- The shaft joins a drone motor's spinning bell to its propeller and runs in two ball bearings at up to 21,500 rpm.
- Heights in mm above the motor's mounting face.
- Bearings: 4 bore, inner rings 6.4 outside, from 1.5 to 5.5 and from 11 to 15. The bell should lift off for service without a puller.
- Bell hub: 5.00 bore, from 16.6 to 20.5, fast on the shaft. Its top is the propeller's seat.
- Propeller: hub 8 thick, 5.1 bore, to be centred; above it an M5 x 0.8 lock nut, 7.2 high.
- Underneath: a rubber ring of 1.5 cord bears on the lower inner ring, backed by a 0.5 washer and an M2 x 5 screw. The ring should be squeezed by about 0.4.
- Thrust pulls up with 25 N; knocks push down with 100 N.
- Outdoor air, damp included. 12,000 a year.

It must resist wear at the bearings and rust in damp air, so I choose stainless steel 420, which can be hardened. The shaft is turned soft from both ends, induction hardened from its lower end to the top of the seat, then ground on journal and seat. The M2 thread lies inside the lower bearing's journal, under a wall of 1 mm, so it is cut before and hardens too; the M5 thread stays soft and tough.

The journal is 3.99 mm and slides in the inner rings, so the bell lifts off once the screw below is out. A 6.2 mm collar rests on the upper inner ring, inside its 6.4 mm edge, and takes knocks from above. The lower end stops at 0.45 mm; with the washer against it, the rubber ring has 1.05 mm of room and is squeezed by 0.45.

Above the collar the seat is 5.03 mm, a press fit in the bell. It continues 4 mm into the propeller's hub and centres it. A 1.6 mm relief then gives thread and grinding wheel a run-out. The M5 thread ends 1.3 mm above the nut, so the locking insert is fully engaged.

The model, in CadQuery:

```python
"""Motor shaft."""

import cadquery as cq

TUBE_TOP = 15
BEARING_BORE = 4
JOURNAL_D = BEARING_BORE - 0.01  # a sliding fit in the inner rings
SEAT_Z = 20.5
SHAFT_D = 5
SHAFT_PRESS = 0.03
SHAFT_TOP = 37
COLLAR_D, COLLAR_T = 6.2, 1.6
RELIEF_D, RELIEF_W = 4, 1.6
SHAFT_END_Z, END_THREAD, END_DRILL = 0.45, 5.5, 7  # squeezes the O-ring by 0.45, and by 0.1 with the narrowest bearings and thinnest cord
EDGE = 0.3  # lead-in and edge chamfers

CAP_Z = TUBE_TOP + COLLAR_T
THREAD_FROM = SEAT_Z + 4 + RELIEF_W  # the plain seat goes on into the propeller's hub and centres it

journal, seat, thread = JOURNAL_D / 2, (SHAFT_D + SHAFT_PRESS) / 2, SHAFT_D / 2
shaft = (
    cq.Workplane("XZ")
    .polyline([(0, SHAFT_END_Z), (journal - EDGE, SHAFT_END_Z), (journal, SHAFT_END_Z + EDGE), (journal, TUBE_TOP), (COLLAR_D / 2, TUBE_TOP),
               (COLLAR_D / 2, CAP_Z), (seat, CAP_Z), (seat, THREAD_FROM - RELIEF_W), (RELIEF_D / 2, THREAD_FROM - RELIEF_W),
               (RELIEF_D / 2, THREAD_FROM), (thread, THREAD_FROM), (thread, SHAFT_TOP - 0.6), (thread - 0.6, SHAFT_TOP), (0, SHAFT_TOP)])
    .close()
    .revolve(360, (0, 0, 0), (0, 1, 0))
)

end = cq.Workplane("XY", origin=(0, 0, SHAFT_END_Z))
result = (
    shaft
    .cut(end.circle(1).extrude(END_THREAD))  # M2
    .cut(end.circle(0.8).extrude(END_DRILL))
)
```
